A plastic guide roller on a pool robot turns on this pin, which hangs from a post under the robot's arm and is always under water, salted or chlorinated. From the post's face, an M4 threaded insert 8 mm deep and 5 mm across lies above. Below, the roller's hub is 9.6 mm long and 10 mm across with a 6.2 mm bore, and under the hub is a recess 2.4 mm deep that must hide whatever keeps the roller on. The robot, 2.13 kg at 10 m a minute, gives the roller knocks of 0.030 J; the roller must stay free however hard the pin is tightened, and come off for cleaning. With two on each robot, 40,000 are needed a year.

The roller must never be clamped, so the pin is a shoulder screw: a 6 mm shank 10 mm long stops against the post and leaves the 9.6 mm hub 0.4 mm of end play.

The head is 10 mm across to carry the hub and 2 mm high. The roller is polypropylene and floats up through its end play, and a head that filled the 2.4 mm recess would then stand out by 0.4 mm; this one comes level with the recess's mouth at most. A 3 mm hexagon socket, 2 mm deep, lets it be undone from below. It goes right through the head, since the 6 mm shank above it is solid. The M4 thread ends 7 mm above the shoulder, inside the 8 mm insert. A relief of 3.1 mm under the thread lets the shoulder seat squarely.

Stainless 316 resists chlorides better than the common 304 grade, and it can be cold formed. At 40,000 a year heading beats turning from 10 mm bar, most of which would become chips. Upset from the thread's 3.5 mm wire, head and shank would take over 12 diameters of it, where two blows manage about 4.5. So a header with several dies starts from wire of nearly 6 mm, extrudes the thread's end down to 3.5 mm in steps and upsets only the head. The thread and relief are rolled, and the pin is passivated.

The part in OpenSCAD (millimetres):

```openscad
// Roller pin. A shoulder screw, fitted with thread lock; the roller lies on its head at z = 0

$fn = 96;

PIN_D = 6;
PIN_L = 10;
PIN_HEAD = [10, 2];         // diameter, height
PIN_THREAD = [4, 0.7, 7];   // diameter, pitch, length
PIN_NECK = [3.1, 1.4];      // diameter, length
PIN_SOCKET = [3, 2];        // across flats, depth
chamfer = 0.4;
eps = 0.01;

module pin_profile(shank) {
    r = PIN_D / 2;
    head = PIN_HEAD[0] / 2;
    high = PIN_HEAD[1];
    neck = PIN_NECK[0] / 2;
    neck_end = PIN_L + PIN_NECK[1];
    tip = PIN_L + PIN_THREAD[2];
    polygon([
        [0, -high],
        [head - chamfer, -high],
        [head, chamfer - high],
        [head, 0],
        [r, 0],
        [r, PIN_L],
        [neck, PIN_L],
        [neck, neck_end],
        [shank / 2, neck_end],
        [shank / 2, tip - chamfer],
        [shank / 2 - chamfer, tip],
        [0, tip]
    ]);
}

module pin() {
    difference() {
        rotate_extrude() pin_profile(PIN_THREAD[0]);

        // hexagon socket
        translate([0, 0, -PIN_HEAD[1] - eps])
            cylinder(r = PIN_SOCKET[0] / 2 / cos(30), h = PIN_SOCKET[1] + eps, $fn = 6);
    }
}

pin();
```
